This panel closes the back of a two-metre laboratory machine between its base and its top housing. With x from the machine's middle and z from the bench, it screws with M4 to two uprights at x = ±940, z = 150, 350 and 550, and to the base's rear tube at x = 0 and ±600, z = 62. The housing begins at z = 604, side covers at x = ±958, and the base's underside is at z = 27. Two drain hoses of 8 mm leave through it, at x = -850, z = 113 and x = -410, z = 545. Arms inside push the uprights sideways with up to 90 N. It must be earthed through its fixings; 150 a year.

A sheet fixed to both uprights and to the base does two jobs: it covers the back, and it braces the uprights against the arms' sideways push. Steel DC01 of 1.5 mm is stiff and cheap for that. It weighs 1.915 x 0.577 x 1.5 x 7.85 = 13 kg, which is acceptable on a part that does not move.

It is one flat laser-cut blank of 1,915 x 576.5 mm, with 0.5 mm left to the housing and to each side cover. Nine 4.5 mm holes take the screws. The two hose holes are 14 mm, for rubber grommets that keep the sheet's edge off the hoses.

The outline is brushed to a 0.3 mm chamfer, because people lift the panel by its edges. It is powder coated, with the screw seats masked so that bare metal makes the earth contact.

CAD program (OpenSCAD, mm):

```openscad
// Back wall.

$fn = 96;

eps = 0.01;

SCREW_CLEAR_D = 4.5;
SHEET = 1.5;
GROMMET_D = 14;
EDGE_BREAK = 0.3;  // brushed onto the cut edges of the large outer sheets
CORNER_R = 3;
DECK_Z = 100;
DECK_T = 3;
TUBE_H = 70;
BASE_TOP = DECK_Z - DECK_T;
BASE_Z = BASE_TOP - TUBE_H;
POST_IN = 922;
POST_W = 36;
POST_TOP = 604;
POST_X = POST_IN + POST_W / 2;
POST_OUT = POST_IN + POST_W;
WALL_SCREW_Z = [150, 350, 550];
WALL_SCREW_X = [-600, 0, 600];
HOUSE_X = POST_OUT - 0.5;
TRAY_DRAIN = [-410, 350];
TRAY_OUTLET_Z = 545;
WASH_X = -850;
DRAIN_H = 13;

RAIL_Z = BASE_Z + TUBE_H / 2;
WALL_SCREWS = [
    for (s = [-1, 1], z = WALL_SCREW_Z) [s * POST_X, z],
    for (x = WALL_SCREW_X) [x, RAIL_Z]
];
DRAIN_OUTLETS = [[WASH_X, DECK_Z + DRAIN_H], [TRAY_DRAIN[0], TRAY_OUTLET_Z]];

// The wall's outline, drawn in by inset.
module outline(inset = 0) {
    offset(r = CORNER_R - inset)
        translate([-HOUSE_X + CORNER_R, BASE_Z + CORNER_R])
            square([2 * (HOUSE_X - CORNER_R), POST_TOP - 0.5 - BASE_Z - 2 * CORNER_R]);
}

// The sheet lying flat, with its outer edges broken on both faces.
module sheet() {
    hull() {
        linear_extrude(SHEET)
            outline(EDGE_BREAK);
        translate([0, 0, EDGE_BREAK])
            linear_extrude(SHEET - 2 * EDGE_BREAK)
                outline();
    }
}

module holes(places, d) {
    for (p = places)
        translate([p[0], p[1], -eps])
            cylinder(d = d, h = SHEET + 2 * eps);
}

module back_wall() {
    translate([0, SHEET, 0])
        rotate([90, 0, 0])
            difference() {
                sheet();
                holes(WALL_SCREWS, SCREW_CLEAR_D);
                holes(DRAIN_OUTLETS, GROMMET_D);  // for the drain hoses
            }
}

back_wall();
```
